At the lowest point of a drone's chemical tank, this cap seals the outlet, carries the hose fitting and comes off by hand so that the strainer can be cleaned; 250 a year. The HDPE neck points down, with an M52 × 2 outside thread, 14 mm tall including a 1.5 mm flange at its root, and a 40 mm bore; a 52 mm silicone gasket between them closes from 2 to 1.75 mm, and the strainer's flange stands on the cap inside it. The hose elbow screws into the middle from below with a G1/4 thread 7 mm long, and the liquid brings no more than 0.05 bar.

Pressure hardly matters here: 0.05 bar on 52 mm is about 11 N. The hose fitting decides the shape, because its thread has to hold in soft plastic while the hose is pulled about. I make the base 7 mm thick, the full length of the G1/4 thread, which gives five turns.

HDPE stands the chemicals and matches the neck. The cap is turned from bar, with both threads cut on the same axis.

The whole cap is 20 mm high. With the gasket squeezed, its skirt stops 1.25 mm short of the neck's flange, so the seal closes first, and four turns of M52 × 2 engage. A 3 mm relief beyond the thread gives the gasket a clean seat, and the flat floor inside it supports the strainer.

The outside is 62 mm, which leaves 5 mm round the thread. Thirty shallow flutes let a wet glove undo it without a spanner.

CAD program (build123d, mm):

```python
"""Outlet cap."""

import math
from build123d import *

LEAD_IN = 0.5
OUTLET_M = 52
RELIEF_D = 1.5
OUTLET_CAP_D, OUTLET_CAP_H, OUTLET_CAP_T = 62, 20, 7
CAP_EDGE, CAP_RELIEF, CAP_UNDERCUT = 1.5, 3, 0.3  # the thread's relief holds the gasket
FLUTE_D = 4
FLUTE_DEPTH = 0.7
FLUTE_LAND = 7
OUTLET_FLUTES = 30
PORT_D = 13.16
UP = (Align.CENTER, Align.CENTER, Align.MIN)


def rod(d, start, end, mode=Mode.ADD):
    """A cylinder from one point to another, in the part being built."""
    run = Vector(end) - Vector(start)
    add(Solid.make_cylinder(d / 2, run.length, Plane(origin=start, z_dir=run)), mode=mode)


def bore(d, start, end):
    rod(d, start, end, Mode.SUBTRACT)


def turned(profile):
    """A solid turned about z from (radius, z) corners."""
    with BuildPart() as piece:
        with BuildSketch(Plane.XZ):
            Polygon(*profile, align=None)
        revolve(axis=Axis.Z)
    return piece.part


def polar(r, angle, across=0):
    a = math.radians(angle)
    return r * math.cos(a) - across * math.sin(a), r * math.sin(a) + across * math.cos(a)


def flutes(d, count):
    return [polar((d + FLUTE_D) / 2 - FLUTE_DEPTH, 360 * k / count) for k in range(count)]


d = OUTLET_CAP_D
height = OUTLET_CAP_H
top = OUTLET_CAP_T
thread = OUTLET_M
hole = PORT_D
flute_count = OUTLET_FLUTES
relief_holes = ()

r, relief = thread / 2, thread / 2 + CAP_UNDERCUT
with BuildPart() as cap:
    add(turned([
        (hole / 2, 0), (d / 2 - CAP_EDGE, 0), (d / 2, CAP_EDGE), (d / 2, height - LEAD_IN), (d / 2 - LEAD_IN, height), (r, height),
        (r, top + CAP_RELIEF), (relief, top + CAP_RELIEF), (relief, top), (hole / 2, top),
    ]))
    with Locations(*flutes(d, flute_count)):
        Cylinder(FLUTE_D / 2, height - FLUTE_LAND, align=UP, mode=Mode.SUBTRACT)
    for x, y in relief_holes:
        bore(RELIEF_D, (x, y, 0), (x, y, top))

result = cap.part
```
